At each end of a servo motor's magnet rotor, a plate closes the last row of magnets, supports the edge of the bandage and gives a place for balancing. Datum: the magnets' end face on the axis, z away from them.

- Core hub: 70.09 mm across, from z 0 to 4, steel. The plate must grip it, also at 110 C.
- Magnets: outer radius 51 mm. They must not be short-circuited magnetically.
- The bandage, 0.8 mm thick, runs on from the magnets over the plate. A ring of 101.35 mm bore is shrunk over it from z 4.5 to 10 and should squeeze it by about 0.25 mm on the diameter; a lip of the ring covers z 10 to 11.5, outside 94 mm.
- Balancing putty, up to 2.5 mm thick, must stay put at 3000 rpm.
- 12,000 a year.

Steel would lead the magnets' flux round their ends, so the plate is aluminium, 6061-T6. It is fully round and is turned from thick tube. Hollowing out the rim and stepping down the outside still make chips of at least 44% of the tube, but solid bar would lose at least 70%.

The bore is 70 mm, for a shrink fit of 0.09 mm on the hub. At 110 C aluminium outgrows steel by 70 x 11.5e-6 x 90 = 0.072 mm, so the plate still grips, but with only 0.018 mm to spare. A bore to H7 may come out 0.03 mm larger and would then be loose: the bore must be made to 70 +0/-0.03 mm, and the hub must measure at least 70.08 mm.

The outside starts at 102 mm, level with the magnets, and slopes down to a 100 mm rim between z 2 and 4, so the fibres meet no sharp step. With the bandage on it the rim measures 101.6 mm, and the ring's 101.35 mm gives the squeeze asked for.

The web is 4 mm thick and the rim reaches z 10. The rim's bore is 92 mm: it leaves a 4 mm wall under the ring, and an inside corner into which speed presses the putty instead of throwing it off.

The part in CadQuery (millimetres):

```python
"""End plate."""

import cadquery as cq

LEAD_IN = 0.5
CORE_HUB_D = 70
MAGNET_D = 102
END_PLATE_T, RIM_L, RIM_BORE, RIM_D = 4, 10, 92, 100
RIM_FILLET = 1

bore = CORE_HUB_D / 2

# The section of a round piece, through (radius, z).
result = (
    cq.Workplane("XZ")
    .moveTo(bore + LEAD_IN, 0)
    # The end plate's outside under the bandage: it steps down to the rim.
    .lineTo(MAGNET_D / 2, 0)
    .lineTo(MAGNET_D / 2, END_PLATE_T / 2)
    .lineTo(RIM_D / 2, END_PLATE_T)
    .lineTo(RIM_D / 2, RIM_L)
    .lineTo(RIM_BORE / 2, RIM_L)
    .lineTo(RIM_BORE / 2, END_PLATE_T + RIM_FILLET)
    .tangentArcPoint((RIM_BORE / 2 - RIM_FILLET, END_PLATE_T), relative=False)
    .lineTo(bore, END_PLATE_T)
    .lineTo(bore, LEAD_IN)
    .close()
    .revolve(360, (0, 0), (0, 1))
)
```
